On this pin a model car's front wheel both steers, by 27.5 degrees each way, and slides up 1.4 mm over bumps. Heights are from the top of the plate that carries it.

The plate is 1.5 mm thick with a 2.2 mm hole, and a 0.3 mm washer lies on it. A clip-on spacer must rest at 1.0 mm. Above it run a PTFE bush, 7 mm long with a 2.50 mm bore, a second spacer and a coil spring. The spring's top has to be held at 13.5 mm and be removable. The car's shell is 19 mm up. Below the plate there is 4 mm of room.

The tyre pushes up with 2 N, 9 mm outboard and 4 mm behind the pin, and sideways with 2 N at 7 mm below the plate's top. Friction must stay low or the bush will jam. Make 2,000 a year.

Low friction comes first, so the pin is stainless steel 420, turned and polished, at 2.47 mm in the 2.50 mm bore.

It starts as 4 mm hexagon bar. A 0.7 mm collar keeps the bar's flats for a spanner and, on the 0.3 mm washer, puts the spacer at 1.0 mm. Below it an M2 stud, 4.2 mm long, passes washer and plate and takes a 1.6 mm nut, with 0.8 mm to spare.

A groove 1.9 mm in diameter and 0.55 mm wide takes a standard E-clip, which holds the spring at 13.5 mm. The pin ends 0.8 mm above the groove.

The stud's first thread is the weakest loaded section. The wheel puts about 32 N mm on it, which gives 97 MPa at the 1.5 mm root even if the collar helps nothing.

CAD program (FreeCAD, mm):

```python
"""Kingpin. z = 0 is the collar's underside, 0.3 mm above the top of the plate.

FRONT_Z, FRONT_TOP, BLOCK_Z, SPRING_Z and KINGPIN_Z are heights above the road.
"""

import math

import FreeCAD as App
import Part
from FreeCAD import Vector

M2 = 2
TIP_CHAMFER = 0.25
GROMMET_LIP = 1.5
FRONT_R = 11.5
CLEARANCE, CARBON = 2.5, 1.5
DECK = CLEARANCE + CARBON
FRONT_Z = DECK + GROMMET_LIP
FRONT_TOP = FRONT_Z + CARBON
KINGPIN_D = 2.47
KINGPIN_AF = 4
KINGPIN_COLLAR = 0.7
KINGPIN_STUD = 4.2
KINGPIN_TIP = 0.8
M2_WASHER = 0.3
C_SPACER_T = 1
ECLIP_GROOVE = 1.9
ECLIP_SLOT = 0.55
SPRING_L = 3.5
BLOCK_H = 5
BUSH_HEAD = 2
BLOCK_Z = FRONT_R - BLOCK_H / 2
SPRING_Z = BLOCK_Z + BLOCK_H + BUSH_HEAD + C_SPACER_T


def rod(d, start, end):
    """A cylinder on the z axis."""
    return Part.makeCylinder(d / 2, end - start, Vector(0, 0, start))


def hexagon(across, start, end):
    """A hexagon on the z axis."""
    r = across / 2 / math.cos(math.pi / 6)
    points = [
        Vector(r * math.cos(i * math.pi / 3), r * math.sin(i * math.pi / 3), start)
        for i in range(6)
    ]
    outline = Part.makePolygon(points + points[:1])
    return Part.Face(outline).extrude(Vector(0, 0, end - start))


KINGPIN_Z = FRONT_TOP + M2_WASHER
KINGPIN_GROOVE = SPRING_Z + SPRING_L - KINGPIN_Z
KINGPIN_L = KINGPIN_GROOVE + ECLIP_SLOT + KINGPIN_TIP

pin = (
    rod(M2, -KINGPIN_STUD, 0)
    .fuse(hexagon(KINGPIN_AF, 0, KINGPIN_COLLAR))
    .fuse(rod(KINGPIN_D, 0, KINGPIN_GROOVE))
    .fuse(rod(ECLIP_GROOVE, 0, KINGPIN_L))
    .fuse(rod(KINGPIN_D, KINGPIN_GROOVE + ECLIP_SLOT, KINGPIN_L))
    .removeSplitter()
)
faces = sorted(pin.Faces, key=lambda face: face.CenterOfMass.z)
pin = pin.makeChamfer(TIP_CHAMFER, faces[0].Edges + faces[-1].Edges)

result = pin
Part.show(result)
```
